- Sealed chassis of a 17 kg robot, IP56; 3,000 a year.
- Datum: ground midway between axles; x left, y rearward, z up, mm.
- Axles: 25 square bars at y ±195, centre z 100. Rear: four M5 screws, x ±20 and ±56. Front: rocks 5° each way, then must stop; bracket screws M5 at x ±24, z 126.
- Each axle pushes up 300 N.
- Walls beside the wheels: x ±139.5.
- Light-head plate, 160×210, from above: centre y −64, opening 128×180, M4 screws at x ±72, y −161, −96, −32, 33.
- Battery 116×70×78, bottom at z 75, centre y 106, leaves downwards.
- Moulded ASA shell rests on (±70, −319, 196), (±146.5, 0, 228) and (±70, 299, 232), screwed from below.
- Floor fittings, M12: (±90, ±245), (±98, 0), (0, −272), (0, 256). Charging studs, M5: (±28, 256).
- Boards: 132×76 at (0, 206), 42×58 at (±92, ±201), 100×80 at (0, −216).
- Lid on top.

One moulding has to seal the electronics and carry both axles, so I choose polypropylene with 30% glass, with 3 mm walls. The floor lies at 126 mm, above the rocking bar. Only the battery needs more depth, so a bay drops to 74 mm round it.

At the rim the tub is 239 mm wide. An 18 mm flange takes it to 137.5 mm from the centre, 2 mm short of the wells. The flange has a groove 2.25 mm deep for a 3 mm cord, and the lid's screws stand outside that cord, so their holes can't leak.

The axle loads enter through bosses for threaded inserts. Ribs 12 mm high brace the front bracket above and below the floor, and a low rib at each side ends the rock at 5 degrees. The rear bar lies in a ribbed saddle.

Six hollow towers carry the shell. Their screw holes are slots of 7 × 4.5 mm that point away from the middle, because ASA and this plastic shrink differently.

The model, in build123d:

```python
"""Tub."""

import math
from build123d import *

WHEEL_R = 100
AXLE_Y = 195
ROCK = 5  # front axle, each way: what the arches leave
DRAFT = 1
WALL = 3
CORNER_R = 1.5
RIB_ROOT_R = 1
BEAM = 25
BRACKET_T = 5
BRACKET_GAP = 27.4
BRACKET_SCREW_X = 24
BEAM_SCREWS_X = (20, 56)
PIVOT_RIB_H, PIVOT_RIB_X = 12, 111
BUFFER, BUFFER_TOUCH = (15, 8), 4  # the beam meets a buffer at this angle, and squeezes it over the rest of its rock
ROCK_STOP_X, ROCK_STOP = 110, (2.2, 30)  # a rib under the tub ends the rock before a wheel meets its arch
FLOOR_Z, FLOOR_T, RIM_Z, TUB_DRAFT = 126, 3, 186, 1.5
FLOOR_TOP = FLOOR_Z + FLOOR_T
TUB_W, TUB_Y, TUB_R = 239, (-292, 272), 32  # at the rim
FLANGE_W, FLANGE_T, FLANGE_LIP = 18, 4.5, 10
CORD_OUT = 1
CORD_GROOVE = (3.8, 2.25)
LID_SCREW_OUT, LID_SCREWS_Y, LID_SCREWS_X = 13, range(-250, 231, 80), (-80, 0, 80)
TOWER_OUT, TOWER_X, TOWER_SLOT = 27, 70, (7, 4.5)  # the slots point away from the middle: shell and tub shrink unlike
TOWERS = [(TOWER_X, TUB_Y[0] - TOWER_OUT, 196), (TUB_W / 2 + TOWER_OUT, 0, 228), (TOWER_X, TUB_Y[1] + TOWER_OUT, 232)]
SUMP, SUMP_Y, SUMP_Z, SUMP_MOUTH = (192, 116), 106, 74, (152, 78)
HATCH_SCREWS = [(84, 28), (84, -28), (-84, 28), (-84, -28), (0, 47), (0, -47)]
SUMP_MOUTH_R = 6
SQUEEZED = 1.4
GASKET_PAD = 7.5
MOTOR_GLAND = (90, 245)
FAN_GLAND, CAMERA_GLAND = (98, 0), (0, -272)
MAIN_SWITCH = (0, 256)
LIFT_SENSOR = (-98, 0)
CONTACT = (28, 256)
BOARD_Z = 141
MAIN_BOARD_Y = 206
MAIN_SCREWS = (61, 33)
DRIVER_AT = (92, 201)
DRIVER_SCREWS = (16.5, 24.5)
COMPUTER_Y = -216
COMPUTER_Z = 145
COMPUTER_SCREWS = (45, 35)
HEAD = (160, 210)
HEAD_Y = -64
HEAD_MOUTH = (128, 180)
HEAD_MOUTH_R = 12
HEAD_Z = FLOOR_TOP + SQUEEZED
HEAD_SCREWS = [(72, y) for y in (-97, -32, 32, 97)]


def slope(degrees):
    return math.tan(math.radians(degrees))


def both(half):
    """Each place, and its twin across the centre plane."""
    return [(side * p[0], *p[1:]) for p in half for side in (1, -1)]


def rod(x, y, z0, z1, d):
    return Solid.make_cylinder(d / 2, abs(z1 - z0), Plane((x, y, min(z0, z1))))


def post(x, y, root, tip, d, draft=0.6):
    """A drafted boss or core pin, d across at its tip."""
    high = abs(tip - root)
    return Solid.make_cone(d / 2 + high * slope(draft), d / 2, high, Plane((x, y, root), z_dir=(0, 0, tip - root)))


def cored(x, y, mouth, floor, d):
    """The hole that a core pin leaves: d across at half its depth."""
    return post(x, y, mouth, floor, d - abs(floor - mouth) * slope(0.6))


def slab(w, l, r, z0, z1, draft=0.0, at=(0, 0)):
    """A rounded rectangle, w by l at z0, that narrows by the draft on its way to z1."""
    with BuildPart() as block:
        with BuildSketch(Plane.XY.offset(z0)):
            with Locations(at):
                RectangleRounded(w, l, r) if r else Rectangle(w, l)
        extrude(amount=abs(z1 - z0), dir=(0, 0, math.copysign(1, z1 - z0)), taper=draft)
    return block.part


def rib(a, b, root, tip, t, draft=0.6):
    """A drafted rib from a to b, t thick at its tip."""
    run, lean = Vector(b) - Vector(a), abs(tip - root) * slope(draft)
    shape = slab(run.length + 2 * lean, t + 2 * lean, 0, root, tip, draft)
    return shape.moved(Location((Vector(a) + Vector(b)) / 2, (0, 0, math.degrees(math.atan2(run.Y, run.X)))))


def rooted(features, wall):
    """Ribs and bosses that run on a radius into the wall at that height."""
    blended = []
    for feature in features:
        box, margin = feature.bounding_box(), 2 * RIB_ROOT_R + 1
        with BuildPart() as foot:
            add(slab(box.size.X + margin, box.size.Y + margin, 0, wall, wall + math.copysign(0.3, wall - box.center().Z), at=tuple(box.center())[:2]))
            add(feature)
            fillet(level(foot, wall).inner_wires()[0].edges(), RIB_ROOT_R)
        blended.append(foot.part)
    return blended


def level(builder, z):
    """The largest flat face at that height."""
    return max((f for f in builder.faces().filter_by(Plane.XY) if abs(f.center().Z - z) < 0.01), key=lambda f: f.area)


def four(x, y, at=(0, 0)):
    return [(at[0] + i * x, at[1] + j * y) for i in (1, -1) for j in (1, -1)]


PILOT = {2.9: 2.3, 3.9: 3.1}  # cored holes for thread-forming screws
INSERT_HOLE = {4: 4.9, 5: 5.85}  # drafted holes for heat-set inserts: no wider than the insert's core at their mouth
BRACKET_W = BRACKET_GAP + 2 * BRACKET_T
BUFFER_EDGE_R = 6.3
BUFFER_X = (FLOOR_Z - BUFFER[1] - WHEEL_R - BEAM / 2 / math.cos(math.radians(BUFFER_TOUCH))) / slope(BUFFER_TOUCH) - BUFFER_EDGE_R
ROCK_STOP_Z = WHEEL_R + BEAM / 2 / math.cos(math.radians(ROCK)) + (ROCK_STOP_X + ROCK_STOP[0] / 2) * slope(ROCK)


def rim(out, z0, z1, draft=0.0):
    """The tub's outline, that far outside its wall at the rim."""
    return slab(TUB_W + 2 * out, TUB_Y[1] - TUB_Y[0] + 2 * out, TUB_R + out, z0, z1, draft, (0, sum(TUB_Y) / 2))


def tub_block(depth):
    with BuildPart() as block:
        add(rim(-depth, RIM_Z, FLOOR_Z + depth, TUB_DRAFT))
        fillet(block.faces().sort_by(Axis.Z)[0].edges(), CORNER_R + WALL - depth)
        add(slab(SUMP[0] - 2 * depth, SUMP[1] - 2 * depth, 12 - depth, FLOOR_Z + depth, SUMP_Z + depth, TUB_DRAFT, (0, SUMP_Y)))
        fillet(level(block, FLOOR_Z + depth).inner_wires()[0].edges(), CORNER_R + depth)
        fillet(block.faces().sort_by(Axis.Z)[0].edges(), CORNER_R)
    return block.part


def flange_channel():
    """The room under the flange, between its lip and the tub's wall."""
    with BuildPart() as channel:
        add(rim(FLANGE_W - 2.4, RIM_Z - FLANGE_LIP, RIM_Z - FLANGE_T, DRAFT))
        add(tub_block(0), mode=Mode.SUBTRACT)
        fillet(channel.faces().sort_by(Axis.Z)[-1].edges(), CORNER_R)
    return channel.part


LID_SCREWS = both([(TUB_W / 2 + LID_SCREW_OUT, y) for y in LID_SCREWS_Y]) + [(x, y) for x in LID_SCREWS_X for y in (TUB_Y[0] - LID_SCREW_OUT, TUB_Y[1] + LID_SCREW_OUT)]
WHEELS = [(1, -1), (-1, -1), (1, 1), (-1, 1)]  # side and end: front left, front right, rear left, rear right
DRIVERS = [(side * DRIVER_AT[0], end * DRIVER_AT[1]) for side, end in WHEELS]
BOARD_SCREWS = four(*MAIN_SCREWS, (0, MAIN_BOARD_Y)) + [p for at in DRIVERS for p in four(*DRIVER_SCREWS, at)]
FLOOR_GLANDS = [(side * MOTOR_GLAND[0], end * MOTOR_GLAND[1]) for side, end in WHEELS] + [FAN_GLAND, CAMERA_GLAND]
FLOOR_FITTINGS = FLOOR_GLANDS + [MAIN_SWITCH, LIFT_SENSOR]
HEAD_BOLTS = [(x, HEAD_Y + y) for x, y in both(HEAD_SCREWS)]
HATCH_BOLTS = [(x, SUMP_Y + y) for x, y in HATCH_SCREWS]
BEAM_BOLTS = both([(x, AXLE_Y) for x in BEAM_SCREWS_X])
BRACKET_BOLTS = both([(BRACKET_SCREW_X, -AXLE_Y)])
BUFFERS = both([(BUFFER_X, -AXLE_Y)])
BEAM_TOP = WHEEL_R + BEAM / 2


def tower_block(x, y, top, depth):
    """A hollow post for the shell: its screw goes in from below."""
    return post(x, y, RIM_Z - FLANGE_LIP - 1, top - depth, 15.5 - 2 * depth, DRAFT)


inner = TUB_W / 2 - WALL - 1
with BuildPart() as tub:
    add(tub_block(0))
    # flange, with an outer wall, screw bosses and ears
    add(rim(FLANGE_W, RIM_Z, RIM_Z - FLANGE_LIP, DRAFT))
    add(flange_channel(), mode=Mode.SUBTRACT)
    add([post(x, y, RIM_Z - FLANGE_T, RIM_Z - 14, 8) for x, y in LID_SCREWS])
    add([slab(26, 26, 8, RIM_Z, RIM_Z - FLANGE_T, DRAFT, (x, y)) for x, y, _ in both(TOWERS)])
    add([tower_block(*t, 0).split(Plane.XY.offset(RIM_Z - 1)) for t in both(TOWERS)])
    add([tub_block(WALL), *(tower_block(*t, WALL) for t in both(TOWERS))], mode=Mode.SUBTRACT)
    add(rim(CORD_OUT + CORD_GROOVE[0] / 2, RIM_Z, RIM_Z - CORD_GROOVE[1]) - rim(CORD_OUT - CORD_GROOVE[0] / 2, RIM_Z, RIM_Z - CORD_GROOVE[1]), mode=Mode.SUBTRACT)
    # inside: ribs, and bosses for boards, pivot and hatch
    ribs = [((x, HEAD_Y - 101), (x, HEAD_Y + 50)) for x in (88, -88)] + [BUFFERS]
    ribs += [((side * 88, y), (side * inner, y)) for side in (1, -1) for y in (-140, -80, -20)]
    inside = [rib(a, b, FLOOR_TOP, FLOOR_TOP + 8, 2) for a, b in ribs]
    inside += [rib((x, TUB_Y[0] + WALL + 1), (x, HEAD_Y - HEAD[1] / 2 - 2), FLOOR_TOP, FLOOR_TOP + PIVOT_RIB_H, 2) for x, _ in BRACKET_BOLTS]
    inside += [post(x, y, FLOOR_TOP, FLOOR_Z + 15, 12) for x, y in BRACKET_BOLTS] + [post(x, y, FLOOR_TOP, FLOOR_Z + 13, 10) for x, y in BUFFERS]
    add(rooted(inside, FLOOR_TOP))
    add([post(x, y, FLOOR_TOP, BOARD_Z, 6.5) for x, y in BOARD_SCREWS] + [post(x, y, FLOOR_TOP, COMPUTER_Z, 6.5) for x, y in four(*COMPUTER_SCREWS, (0, COMPUTER_Y))])
    add([post(x, y, SUMP_Z + WALL, SUMP_Z + 13, 10) for x, y in HATCH_BOLTS] + [post(x, y, FLOOR_TOP, HEAD_Z, GASKET_PAD) for x, y in HEAD_BOLTS])
    # underneath: bosses for the head, a rib at each side of the pivot bracket, the front beam's stops, and the rear beam's saddle
    under = [post(x, y, FLOOR_Z, HEAD_Z - 13, 10) for x, y in HEAD_BOLTS] + [post(x, y, FLOOR_Z, BEAM_TOP, 12.5) for x, y in BEAM_BOLTS]
    under += [rib((-PIVOT_RIB_X, y), (PIVOT_RIB_X, y), FLOOR_Z, FLOOR_Z - PIVOT_RIB_H, 2.2) for y in (-AXLE_Y - BRACKET_W / 2 - 2.3, -AXLE_Y + BRACKET_W / 2 + 2.3)]
    under += [rib((x, -AXLE_Y - ROCK_STOP[1] / 2), (x, -AXLE_Y + ROCK_STOP[1] / 2), FLOOR_Z, ROCK_STOP_Z, ROCK_STOP[0]) for x in (ROCK_STOP_X, -ROCK_STOP_X)]
    under += [rib((-70, y), (70, y), FLOOR_Z, BEAM_TOP - 6, 2.2) for y in (AXLE_Y - BEAM / 2 - 1.5, AXLE_Y + BEAM / 2 + 1.5)]
    under += [rib((x, AXLE_Y - BEAM / 2 - 1), (x, AXLE_Y + BEAM / 2 + 1), FLOOR_Z, BEAM_TOP, 2.2) for x, _ in BEAM_BOLTS]
    add(rooted(under, FLOOR_Z))
    # openings and cored holes
    holes = [slab(*HEAD_MOUTH, HEAD_MOUTH_R, FLOOR_Z, FLOOR_TOP, at=(0, HEAD_Y)), slab(*SUMP_MOUTH, SUMP_MOUTH_R, SUMP_Z, SUMP_Z + WALL, at=(0, SUMP_Y))]
    holes += [rod(x, y, FLOOR_Z, FLOOR_TOP, 12.3) for x, y in FLOOR_FITTINGS] + [rod(x, y, FLOOR_Z, FLOOR_TOP, 5.2) for x, y in both([CONTACT])]
    holes += [slab(*TOWER_SLOT[::-1 if y else 1], 2.2, z - WALL, z, at=(x, y)) for x, y, z in both(TOWERS)] + [cored(x, y, RIM_Z, RIM_Z - 12, PILOT[3.9]) for x, y in LID_SCREWS]
    holes += [cored(x, y, COMPUTER_Z, FLOOR_TOP, PILOT[2.9]) for x, y in BOARD_SCREWS + four(*COMPUTER_SCREWS, (0, COMPUTER_Y))]
    holes += [cored(x, y, FLOOR_Z, FLOOR_Z + 12.5, INSERT_HOLE[5]) for x, y in BRACKET_BOLTS] + [cored(x, y, BEAM_TOP, FLOOR_Z, INSERT_HOLE[5]) for x, y in BEAM_BOLTS]
    holes += [cored(x, y, z, z + way * 9.5, INSERT_HOLE[4]) for places, z, way in ((HATCH_BOLTS, SUMP_Z, 1), (HEAD_BOLTS, HEAD_Z, -1), (BUFFERS, FLOOR_Z, 1)) for x, y in places]
    add(holes, mode=Mode.SUBTRACT)

result = tub.part
```
